120 of these walls are needed a year, two for each underwater crawler, whose valves stand in a box that floods freely. Each wall is 330 mm long and stands on the deck, to which it is welded; the deck's top is the datum. Flat end plates 2 mm thick close the box between the two walls. A removable lid rests on top, 262 above the deck. Its three M5 screws on each side stand at the middle and 140 either way, 18 inside the wall's outer face, and go into weld nuts with a collar for a 7 mm hole. Two oil hoses of 11 mm and one or two 6 mm leads leave through the wall near the deck, spread over about 200 mm, and a rubber edging strip guards them. The wall carries only the lid and knocks from handling.

The lid needs a landing with room for weld nuts, and the wall needs stiffness along its free top edge. One fold gives both. The part is 2 mm 304 sheet, laser-cut and bent once, with a 28 mm lip turned inward at 262 above the deck. The 2 mm matches the end plates, and is enough for a wall that holds no pressure.

The three 7 mm holes in the lip centre the nuts' collars, so the nuts need no welding jig. With the holes 18 from the outer face, the M5 nut lies clear of the 3 mm inside bend.

One opening of 220 × 52 passes all hoses and leads. Its lower edge is 10 above the deck, which leaves a strip to weld along, and its corners have a 15 mm radius so that the rubber edging follows them. The holes and the opening are symmetrical about the middle, so the same piece turned round makes the other wall.

The model, in FreeCAD:

```python
"""Box side. z counts up from the floor under the tracks, so the deck's top is at z = 281; y = 0 is the wall's outer face."""

import math

import FreeCAD as App
import Part
from FreeCAD import Vector

NUT_HOLE = {5: 7, 8: 10.5}
DECK_Z = 281
BOX_X, BOX_Y, BOX_TOP, BOX_T, BOX_LIP = (-417, -87), 160, 543, 2, 28
BOX_L = BOX_X[1] - BOX_X[0]
LID_XS = (-140, 0, 140)
LID_Y = BOX_Y - 18
WAY_R = 15
SIDE_WAY = (0, DECK_Z + 36, 220, 52)


def folded(t, r):
    """The section of a bent sheet: the wall and its lip, with the inside radius r."""
    x, R = -BOX_L / 2, r + t
    cy, cz = -R, BOX_TOP - R
    k = math.sqrt(0.5)
    a = Vector(x, 0, DECK_Z)
    b = Vector(x, 0, cz)
    c = Vector(x, cy, BOX_TOP)
    d = Vector(x, -BOX_LIP, BOX_TOP)
    e = Vector(x, -BOX_LIP, BOX_TOP - t)
    f = Vector(x, cy, BOX_TOP - t)
    g = Vector(x, -t, cz)
    h = Vector(x, -t, DECK_Z)
    return Part.Face(Part.Wire([
        Part.LineSegment(a, b).toShape(),
        Part.Arc(b, Vector(x, cy + R * k, cz + R * k), c).toShape(),
        Part.LineSegment(c, d).toShape(),
        Part.LineSegment(d, e).toShape(),
        Part.LineSegment(e, f).toShape(),
        Part.Arc(f, Vector(x, cy + r * k, cz + r * k), g).toShape(),
        Part.LineSegment(g, h).toShape(),
        Part.LineSegment(h, a).toShape(),
    ]))


def drill(shape, z, places, d, depth):
    """Flat-ended holes down from a plane."""
    return shape.cut([Part.makeCylinder(d / 2, depth, Vector(x, y, z - depth)) for x, y in places])


part = folded(BOX_T, 3).extrude(Vector(BOX_L, 0, 0))
part = drill(part, BOX_TOP, [(x, LID_Y - BOX_Y) for x in LID_XS], NUT_HOLE[5], BOX_T)

x, z, length, height = SIDE_WAY
way = Part.makeBox(length, BOX_T, height, Vector(x - length / 2, -BOX_T, z - height / 2))
way = way.makeFillet(WAY_R, [e for e in way.Edges if abs(e.BoundBox.YLength - BOX_T) < 0.01])
part = part.cut(way)

result = part
Part.show(result)
```
